Once a year's 200 quadcopters are wired, each needs a lid over its body that carries a flight controller of up to 65 mm width and 0.2 kg, held by a 25 mm strap, and shows the fitter which way is forward (-Y). The lid lies on four posts tapped M3 at X ±52, Y ±52 from the centre, flush with the surrounding plate, over a cross-shaped opening 139 mm long and 78 mm wide each way, and leads must be able to come up past it.

The load is only 2 N, so 2 mm carbon sheet is ample, and it can be routed with every feature in one pass.

The lid is 133 mm across, with its corners cut off beyond the posts. The middle of each side steps in to 56.5 mm from the centre. The opening ends at 69.5 mm, so a 13 mm window stays free on all four sides for leads.

Two pairs of slots, 29 x 3.5 mm, lie at X ±37 and ±44.5. They take the strap on either side of the controller. Two chevrons cut through the sheet point to -Y; unlike a printed mark they cannot wear off. Four 3.4 mm holes on the 104 mm square take the screws.

CAD program (build123d, mm):

```python
"""Hatch cover."""

from build123d import *

M3_CLEAR = 3.4
PLATE_T = 2                          # thickness of the carbon sheet
EDGE_R = 2                           # corners of outlines
SLOT_W = 3.5
HATCH_SCREW_PITCH = 104
COVER_SIDE = [(33, 56.5), (44, 67.5)]
COVER_SLOT_XS, COVER_SLOT_L = (37, 44.5), 29
CHEVRON_YS, CHEVRON_ARM, CHEVRON_ANGLE, CHEVRON_W = (-12, -23), 23, 30, 4


def turned(points, angles):
    """The points repeated about the centre."""
    return [tuple(Vector(p).rotate(Axis.Z, a))[:2] for a in angles for p in points]


def mirrored(x, y):
    """A point in all four quarters."""
    return [(x, y), (-x, y), (-x, -y), (x, -y)]


def four_sided(side):
    """The corners of an outline whose four sides are alike and symmetric."""
    return turned(side[::-1] + [(-x, y) for x, y in side], (0, 90, 180, 270))


HATCH_SCREWS = mirrored(HATCH_SCREW_PITCH / 2, HATCH_SCREW_PITCH / 2)

with BuildPart() as cover:
    with BuildSketch() as sketch:
        Polygon(*four_sided(COVER_SIDE), align=None)
        fillet(sketch.vertices(), EDGE_R)
        with Locations(*[(s * x, 0) for x in COVER_SLOT_XS for s in (-1, 1)]):
            SlotOverall(COVER_SLOT_L, SLOT_W, rotation=90, mode=Mode.SUBTRACT)
        for y in CHEVRON_YS:  # two arrows give the heading
            for angle in (CHEVRON_ANGLE, 180 - CHEVRON_ANGLE):
                with Locations(Pos(0, y) * Rot(0, 0, angle) * Pos(CHEVRON_ARM / 2, 0)):
                    SlotCenterToCenter(CHEVRON_ARM, CHEVRON_W, mode=Mode.SUBTRACT)
    extrude(amount=PLATE_T)
    with Locations(*HATCH_SCREWS):
        Hole(M3_CLEAR / 2)

result = cover.part
```
